On a bench stand, this part joins a round bar to a ball joint, and lets the bar slide and roll until a screw locks it. The bar is 7.94 mm across, 106 mm long between its shoulders, with 7.5 mm balls at its ends over which the part must pass. Two of these share the bar and must leave at least 60 mm of travel, so neither may be wider than 23 mm along it. The part's own 7.5 mm ball, the datum, is gripped by two plates 5.6 mm apart whose edges reach 6 mm from its centre and which swing at least 80° each way. An M4 hand screw with a 13.5 mm shank presses on the bar with 440 N; the joint adds up to 0.4 N m. Yearly need: 200,000, to stay free of rust indoors.

Ball, neck and body are all round on one axis, so the collar is turned from 11SMnPb30 bar, then cross-drilled and tapped in a jig, and nickel plated.

The body is 13 mm across and 13 mm long, so two of them leave 80 mm of travel. The cross bore is 8.1 mm, which gives the bar 0.16 mm of play and passes its end balls. It lies 18 mm from the ball's centre and leaves 2.4 mm of metal at each end of the body.

The bore sits 1 mm off the axis, away from the screw. This lengthens the M4 thread to about 3.4 mm at the crown, where a central bore would give 2.4 mm. The wall opposite is 1.4 mm in the middle and thins towards the mouths of the bore.

The 4 mm neck clears the plates by 0.8 mm a side and bends with 64 MPa at 0.4 N m. An 8 mm step stands between neck and body.

CAD program (FreeCAD, mm):

```python
"""Collar."""

import math

import FreeCAD as App
import Part
from FreeCAD import Vector

BALL_D, NECK_D, NECK_R, NECK_L = 7.5, 4, 1.5, 8
THREAD_D = 4
EDGE = 0.3
COLLAR_D, COLLAR_L, COLLAR_X, COLLAR_BORE, STEP_D = 13, 13, 11.5, 8.1, 8
CROSS_Z = -1  # the bore lies away from the screw, whose thread is then as long as a nut's
CROSS_X = COLLAR_X + COLLAR_L / 2


def ball_piece():
    """A ball at the origin and its neck, then the round step and collar along x; the collar has broken edges."""
    ball_r, neck_r, collar_r = BALL_D / 2, NECK_D / 2, COLLAR_D / 2
    fillet_r = NECK_R - 0.01
    end = COLLAR_X + COLLAR_L

    # centre of the fillet between ball and neck
    fillet_y = neck_r + fillet_r
    fillet_x = math.sqrt((ball_r + fillet_r) ** 2 - fillet_y**2)
    k = ball_r / (ball_r + fillet_r)

    # half the angle of each fillet arc, from its lowest point
    ball_half = math.atan2(fillet_x, fillet_y) / 2
    step_half = math.pi / 4

    ball_start = Vector(-ball_r, 0, 0)
    ball_end = Vector(k * fillet_x, k * fillet_y, 0)
    neck_start = Vector(fillet_x, neck_r, 0)
    neck_end = Vector(NECK_L - fillet_r, neck_r, 0)
    step_start = Vector(NECK_L, fillet_y, 0)
    ball_fillet_mid = Vector(
        fillet_x - fillet_r * math.sin(ball_half),
        fillet_y - fillet_r * math.cos(ball_half),
        0,
    )
    step_fillet_mid = Vector(
        NECK_L - fillet_r + fillet_r * math.sin(step_half),
        fillet_y - fillet_r * math.cos(step_half),
        0,
    )

    outline = Part.makePolygon([
        step_start,
        Vector(NECK_L, STEP_D / 2, 0),
        Vector(COLLAR_X, STEP_D / 2, 0),
        Vector(COLLAR_X, collar_r - EDGE, 0),
        Vector(COLLAR_X + EDGE, collar_r, 0),
        Vector(end - EDGE, collar_r, 0),
        Vector(end, collar_r - EDGE, 0),
        Vector(end, 0, 0),
        ball_start,
    ])
    profile = Part.Wire([
        Part.Arc(ball_start, Vector(0, ball_r, 0), ball_end).toShape(),
        Part.Arc(ball_end, ball_fillet_mid, neck_start).toShape(),
        Part.LineSegment(neck_start, neck_end).toShape(),
        Part.Arc(neck_end, step_fillet_mid, step_start).toShape(),
    ] + outline.Edges)
    return Part.Face(profile).revolve(Vector(0, 0, 0), Vector(1, 0, 0), 360)


bore = Part.makeCylinder(
    COLLAR_BORE / 2, 2 * COLLAR_D, Vector(CROSS_X, -COLLAR_D, CROSS_Z), Vector(0, 1, 0)
)
thread = Part.makeCylinder(THREAD_D / 2, COLLAR_D, Vector(CROSS_X, 0, 0))

result = ball_piece().cut(bore).cut(thread)
Part.show(result)
```
